Design the trim panel that closes each flank of a pool robot and keeps a latch on its pivots. Datum: robot centre, floor at z 0, x outward, mm. The hull has a recess 1.8 deep for it, from z 70 to 108.5 and y −110.5 to 110.5, which follows the curved hull. Four notches 9 wide go deeper into the hull from it, at y ±52, z 84 (floor at x 138) and y ±90, z 91 (floor at x 118), each from 4.5 below that height up to z 106.5. A slot 6.1 wide pierces each notch's 3.1 floor, from 0.7 below to 1.6 above that height.

The latch is 65 wide and reaches up to z 84.2. It swings out 67 degrees on 3.6 trunnions at x 149.2, z 75.5, which end at y ±36.3 in notches open outward. The panel must shut those notches. Expect sun, chlorine and knocks. Two per robot, 100,000 a year, and both flanks are alike.

A 1.7 mm skin of UV-stabilised ABS fills the recess flush with the hull, with 0.1 mm behind it and about 0.2 mm round its edge. It is the same front and rear of its middle, so one injection mould serves both flanks.

Four tabs, 6 mm wide and 1.4 mm thick at the root, go through the hull's slots. Each has a 0.9 mm barb on its lower side that snaps behind the floor, so the panel needs no screws. A small slide in the mould forms each barb.

The cut-out is open at the bottom and leaves some 0.6 mm beside the latch. It widens inward, to clear the latch as it swings. Beside it, two ribs reach in to 0.1 mm from the trunnions and shut their notches, so the latch cannot come out while the panel is on.

A small flat at the panel's foot takes the gate.

The model, in build123d:

```python
"""Side panel."""

from functools import cache
from itertools import accumulate
from math import radians, tan
from build123d import *

RADIUS = 162  # half the length
PLAN = [(0, -RADIUS), (82, -142), (140, -81), (157.5, 0), (140, 81), (82, 142), (0, RADIUS)]
SEAM = 65
DECK = 121
WALL = 3.5
DOME = [(0, SEAM, 1, 0), (1, 101, 1, 0.45), (20, DECK, 0.6, 1), (70, DECK, 0, 1)]  # poles: how far inside the plan, height, and the share of a wall in each
PANEL = [(157, 0, 70), (154.5, 33.5, 70), (148, 60.5, 71), (139, 82, 73.5), (129, 96.5, 77.5), (120.5, 106, 83), (114, 110.5, 89.5),
         (110, 110, 96.5), (108, 105, 103), (109, 97, 107), (113.5, 87.5, 108.5), (123.5, 70.5, 108.5), (134.5, 37.5, 108.5), (138.5, 0, 108.5)]  # half its outline
PANEL_DEPTH, PANEL_APEX, PANEL_LOW = 1.8, 85, 70.7  # its edges point to this height on the centre line, and a flat at its foot takes the gate
PANEL_TABS = [(side * y, z, x) for side in (1, -1) for y, z, x in ((52, 84, 138), (90, 91, 118))]  # y, z, floor of the notch
PANEL_CATCH = WALL - 0.25
BARB = 0.9
LATCH_HALF = 32.5
LATCH_LOW = 41
LATCH_TOP = 85
LATCH_FACE = 160.5
LATCH_X = 149.2
LATCH_Z = 75.5
LATCH_PIN = 3.6
LATCH_BAY = 33
BAY_X = 146.5


def slope(angle):
    return tan(radians(angle))


class Rib(BasePartObject):
    """A rib or pocket that spans x and y at z0 and narrows toward z1 by its draft."""

    def __init__(self, x, y, z0, z1, draft=0.6, mode=Mode.ADD):
        wide, deep, high = max(x) - min(x), max(y) - min(y), abs(z1 - z0)
        lean, up = high * slope(draft), z1 > z0
        root = Plane((min(x), max(y) if up else min(y), z0), x_dir=(1, 0, 0), z_dir=(0, -1 if up else 1, 0))
        super().__init__(Solid.make_wedge(wide, high, deep, lean, lean, wide - lean, deep - lean, root), mode=mode)


def span(middle, half):
    return middle - half, middle + half


def curve(half, inset, plane, whole=False):
    """A symmetric spline through half its points, moved inward by inset, as one edge or span by span. It closes if it ends on the centre line."""
    closed = half[-1][0] == 0
    points = [Vector(-x, y) for x, y in half[-1 - closed:0:-1]] + [Vector(p) for p in half]
    laps = points * (3 if closed else 1)  # of a closed curve, the middle lap is taken
    run = [0, *accumulate((b - a).length for a, b in zip(laps, laps[1:]))]
    line, inward = Edge.make_spline(laps, parameters=run), inset if half[0][1] < half[-1][1] else -inset
    normals = [Vector(0, 0, 1).cross(Vector(line.geom_adaptor().DN(t, 1))).normalized() for t in run[closed * len(points):]]
    moved = [plane.from_local_coords(p + normal * inward) for p, normal in zip(points, normals)] * (3 if closed else 1)
    line = Edge.make_spline(moved, parameters=run)
    knots = [(t, p, Vector(line.geom_adaptor().DN(t, 1))) for p, t in zip(moved, run)][closed * len(points):2 * len(points) + 1]
    if whole and closed:
        line = Edge.make_spline([p for _, p, _ in knots[:-1]], [knots[0][2], knots[-2][2]], True, run[:len(knots)], False)
    return [line] if whole else [Edge.make_bezier(p, p + u * (b - a) / 3, q - v * (b - a) / 3, q) for (a, p, u), (b, q, v) in zip(knots, knots[1:])]


def loop(one, other=None):
    """Closes one curve, or two that run side by side, with straight lines."""
    start, end = one[0] @ 0, one[-1] @ 1
    if other:
        return Wire([*one, Edge.make_line(end, other[-1] @ 1), *other[::-1], Edge.make_line(other[0] @ 0, start)])
    return Wire(one if start == end else [*one, Edge.make_line(end, start)])


def oval(poles, wall):
    """The hull's profile, so far inside its skin, carried round the plan."""
    rings = [curve(PLAN, inset + wall * inward, Plane.XY.offset(z - wall * down)) for inset, z, inward, down in poles]
    nets = [[[edge @ 0, edge @ 0 + Vector(edge.geom_adaptor().DN(0, 1)) / 3, edge @ 1 - Vector(edge.geom_adaptor().DN(1, 1)) / 3, edge @ 1] for edge in spans] for spans in zip(*rings)]
    return Solid(Shell([*(Face.make_bezier_surface(net) for net in nets), Face(Wire(rings[0])), Face(Wire(rings[-1]))])).fix()


@cache
def dome(wall=0):
    return oval(DOME, wall)


def panel_zone(inset=0, reach=180):
    """The cone through a side panel's outline, which gives its edges their draft."""
    return Solid.make_loft([loop(curve([(y * out / x, PANEL_APEX + (z - PANEL_APEX) * out / x) for x, y, z in PANEL], inset * out / 130, Plane.YZ.offset(out))) for out in (80, reach)], ruled=True)


@cache
def make_side_panel():
    with BuildPart() as tabs:  # snap through the floors of the shell's notches
        for y, z, x in PANEL_TABS:
            with Locations(Plane.YZ):
                Rib(span(y, 3), span(z, 0.75), x + 15, x - PANEL_CATCH - 2.8)
            with BuildSketch(Plane.XZ.offset(-y)), Locations((x - PANEL_CATCH, z)):
                Polygon((0, 0), (-2.8, 0), (-2.8, -0.5), (-0.5, -0.6 - BARB), (0, -0.6 - BARB), align=None)
            extrude(amount=2.7, both=True)
        with Locations(Plane.YZ), GridLocations(2 * LATCH_BAY + 3.4, 0, 2, 1):
            Rib(span(0, 1.4), span(LATCH_Z, 1.4), LATCH_FACE, LATCH_X + LATCH_PIN / 2 + 0.1)  # shuts a trunnion into its notch
        add(dome(0.7), mode=Mode.INTERSECT)
    with BuildPart() as panel:
        add(panel_zone(0.2))
        add(dome(), mode=Mode.INTERSECT)
        add(dome(PANEL_DEPTH - 0.1), mode=Mode.SUBTRACT)
        split(bisect_by=Plane.XY.offset(PANEL_LOW))
        for x, side, top, corner in ((BAY_X + 2, 0.7, 0.9, 3), (LATCH_FACE - 3, 0.4, -0.3, 5)):  # hugs the latch's round corners, and widens inward for its swing
            with BuildSketch(Plane.YZ.offset(x)), Locations((0, LATCH_TOP + top)):
                RectangleRounded(2 * (LATCH_HALF + side), LATCH_TOP - LATCH_LOW, corner, align=(Align.CENTER, Align.MAX))
        loft(ruled=True, mode=Mode.SUBTRACT)
        add(tabs.part)
    return panel.part


result = make_side_panel()
```
